The cap clamps a 1.5 mm steel plate to the end of a pool cleaner's dry housing and seals the motor shaft. The plate's outer face is z = 0, outward positive; 0° runs through the motor's screws.

Plate and housing flange are hexagons with corners at 47.2 mm radius. Six M3 screws sit on 42 mm radius from 0°, and two motor screws at 12.5 mm radius; these two are sealing screws, with an O-ring in the head. The motor's boss, 13 mm across, ends at z = 2.8. The shaft is 4 mm thick up to a propeller's washer at z = 27.5, and turns at 3,000 rpm. Use two lip seals, 4 x 10 x 4.

A tubular cage, 65.5 mm inside, starts at z = 3.5. It must hold itself until screwed elsewhere: it has windows 10.6 mm wide at 79.5° and 259.5°, with their near edge at z = 17.6, the same again at 100.5° and 280.5°, and wider ones round the rest of it.

The motor sheds 15 W through the plate, so water must reach it. Depth 2 m; 100,000 a year.

Water has to touch the plate but not the shaft hole, so the cap is a spoked ring round a sealed hub. Six windows between 19.6 and 29 mm radius bare about 1,100 mm² of plate. Inside them a groove 1.15 mm deep squeezes a 1.5 mm O-ring by 23% and keeps the hub dry. The motor's two screws pass through the cap inside this ring, so plain screws would let water in: their heads must seal too.

The hub holds both lip seals from z = 6.5 to 14.5. Moulding alone won't hold a 10 H8 seat, so it is moulded undersize and reamed. The rest, in PC-ABS, is used as moulded.

The flange is 3.5 mm thick. Three lugs reach over the hexagon's flats and line up plate and housing while the screws go in.

A low ring centres the cage. Two fingers, 9 mm wide and 2 mm thick at the root, snap into its windows with about 0.6 mm of catch; they also hold its angle. They would snap in 21° or half a turn off as well, or into any of the wider windows, so the cage must be turned the right way before it is pushed on.

The model, in CadQuery:

```python
"""End cap. About z, outward, with the face that lies on the motor plate on z = 0. Its hub is reamed to 10 H8 for two lip seals; its windows let the water at the plate."""

import math
import cadquery as cq

DRAFT = 1
FINE_DRAFT = 0.6
PLAY = 0.2
DUCT_R = 32.3
GRID_X = 101
GRID_PITCH = 7.4
GRID_SLOT = 5
POD_X = 88
BOLT_R = 42
CAP_T = 3.5
MOTOR_PLATE_T = 1.5
HUB_GROOVE = (15.9, 18.1)
CAP_WINDOW = (19.6, 29)
MOTOR_SCREW = 12.5
MOTOR_BOSS = 6.5
SEAL_X, SEAL_R, SEAL_L = POD_X + 6.5, 5, 4  # DIN 3760 bore of 10 for two seals 4 x 10 x 4


def tan(degrees):
    return math.tan(math.radians(degrees))


def polar(r, degrees):
    return r * math.cos(math.radians(degrees)), r * math.sin(math.radians(degrees))


def post(x, y, root, tip, r, draft=FINE_DRAFT):
    """A round boss or core pin along z, of radius r at its tip; it thickens toward its root."""
    height = abs(tip - root)
    cone = cq.Solid.makeCone(r + height * tan(draft), r, height, cq.Vector(x, y, root), cq.Vector(0, 0, tip - root))
    return cq.Workplane(obj=cone)


def pad(x, y, length, width, root, tip, draft=DRAFT, at=None):
    """A rib, block or pocket along z that narrows from its root to its tip; its sizes hold at the height `at`, or at the tip."""
    grow = abs((tip if at is None else at) - root) * tan(draft)
    plane = cq.Plane((x, y, root), (1, 0, 0), (0, 0, tip - root))
    return cq.Workplane(plane).rect(length + 2 * grow, width + 2 * grow).extrude(abs(tip - root), taper=draft)


def turned(body, degrees):
    return body.rotate((0, 0, 0), (0, 0, 1), degrees)


BOLTS = [polar(BOLT_R, 60 * k) for k in range(6)]
FLANGE_CORNERS, FLANGE_FILLET = [polar(BOLT_R + 5.2, 60 * k) for k in range(6)], 4.5
CAP_HOLES, CLEAR_M3 = [*BOLTS, (MOTOR_SCREW, 0), (-MOTOR_SCREW, 0)], 1.7


def flange_outline():
    return cq.Sketch().polygon([*FLANGE_CORNERS, FLANGE_CORNERS[0]]).vertices().fillet(FLANGE_FILLET)


def window_outline(grow=0):
    """One window between two spokes 5 wide, larger by `grow` all round."""
    inner, outer = CAP_WINDOW[0] - grow, CAP_WINDOW[1] + grow
    a, b = (math.degrees(math.asin((2.5 - grow) / r)) for r in (inner, outer))
    return (
        cq.Sketch()
        .segment(polar(inner, a), polar(outer, b))
        .arc(polar(outer, b), polar(outer, 30), polar(outer, 60 - b))
        .segment(polar(outer, 60 - b), polar(inner, 60 - a))
        .arc(polar(inner, 60 - a), polar(inner, 30), polar(inner, a))
        .assemble()
        .reset()
        .vertices()
        .fillet(2 + grow)
    )


def groove(radii, depth):
    """A face groove for an O-ring, sunk above z = 0."""
    inner, outer = radii
    return (
        cq.Workplane("XZ")
        .polyline([(inner, -0.1), (outer, -0.1), (outer - 0.1, depth), (inner + 0.1, depth)])
        .close()
        .revolve(360, (0, 0, 0), (0, 1, 0))
    )


SNAP_TURNS, SNAP_W, SNAP_R, SNAP_BARB = (79.5, 259.5), 9, DUCT_R - 0.1, 1
SNAP_Z = GRID_X + GRID_PITCH - GRID_SLOT / 2 + PLAY - POD_X


def snap_windows():
    """The opening under each barb."""
    return [turned(pad(SNAP_R + 1.4, 0, 2.8, SNAP_W, -1, SNAP_Z, draft=0.5), turn) for turn in SNAP_TURNS]


seal, flat = SEAL_X - POD_X, FLANGE_CORNERS[1][1]
part = cq.Workplane("XY").placeSketch(flange_outline()).extrude(CAP_T, taper=DRAFT)

# three lugs reach over the flats of the plate and the pod's flange
for turn in (90, 210, 330):
    part = part.union(turned(pad(flat + 0.7, 0, 3, 8, 0, CAP_T, at=0), turn))
    part = part.union(turned(pad(flat + 1.15, 0, 2.1, 8, 0, -MOTOR_PLATE_T - 3, draft=4, at=0), turn))

part = part.union(post(0, 0, CAP_T, CAP_T + 5, DUCT_R + 0.1, 2).cut(post(0, 0, CAP_T + 6, CAP_T, DUCT_R - 1.9, 2)))
part = part.union(post(0, 0, CAP_T, seal, 9, DRAFT))
part = part.union(post(0, 0, seal, seal + 2 * SEAL_L + 0.6, SEAL_R + 2.5, DRAFT))

window = (
    cq.Workplane("XY")
    .placeSketch(window_outline(), window_outline(CAP_T * tan(DRAFT)).moved(cq.Location(cq.Vector(0, 0, CAP_T))))
    .loft()
)
for k in range(6):
    part = part.cut(turned(window, 60 * k))

finger = (
    cq.Workplane("XZ")
    .polyline([
        (SNAP_R - 2.1, CAP_T),
        (SNAP_R, CAP_T),
        (SNAP_R, SNAP_Z),
        (SNAP_R + SNAP_BARB, SNAP_Z),
        (SNAP_R + SNAP_BARB - 0.05, SNAP_Z + 0.8),
        (SNAP_R - 0.3, SNAP_Z + 3.5),
        (SNAP_R - 1.7, SNAP_Z + 3.5),
    ])
    .close()
    .extrude(SNAP_W, both=True)
    .intersect(pad(SNAP_R, 0, 10, SNAP_W - 0.1, CAP_T, SNAP_Z + 4, draft=0.5, at=SNAP_Z))
)
for turn in SNAP_TURNS:
    part = part.cut(turned(pad(SNAP_R, 0, 10, SNAP_W + 3.4, CAP_T + 6, CAP_T), turn))
    part = part.union(turned(finger, turn))
for opening in snap_windows():
    part = part.cut(opening)

bore = (
    cq.Workplane("XZ")
    .polyline([
        (0, -1),
        (MOTOR_BOSS + 0.6, -1),
        (MOTOR_BOSS + 0.08, 0.5),
        (MOTOR_BOSS + 0.04, seal - 2),
        (SEAL_R - 1.4, seal - 2),
        (SEAL_R - 1.4, seal - 0.8),
        (SEAL_R, seal),
        (SEAL_R, seal + 2 * SEAL_L),
        (SEAL_R + 0.6, seal + 2 * SEAL_L + 1),
        (0, seal + 2 * SEAL_L + 1),
    ])
    .close()
    .revolve(360, (0, 0, 0), (0, 1, 0))
)
part = part.cut(bore).cut(groove(HUB_GROOVE, 1.15))
for x, y in CAP_HOLES:
    part = part.cut(post(x, y, -0.5, CAP_T + 0.1, CLEAR_M3))

result = part
```
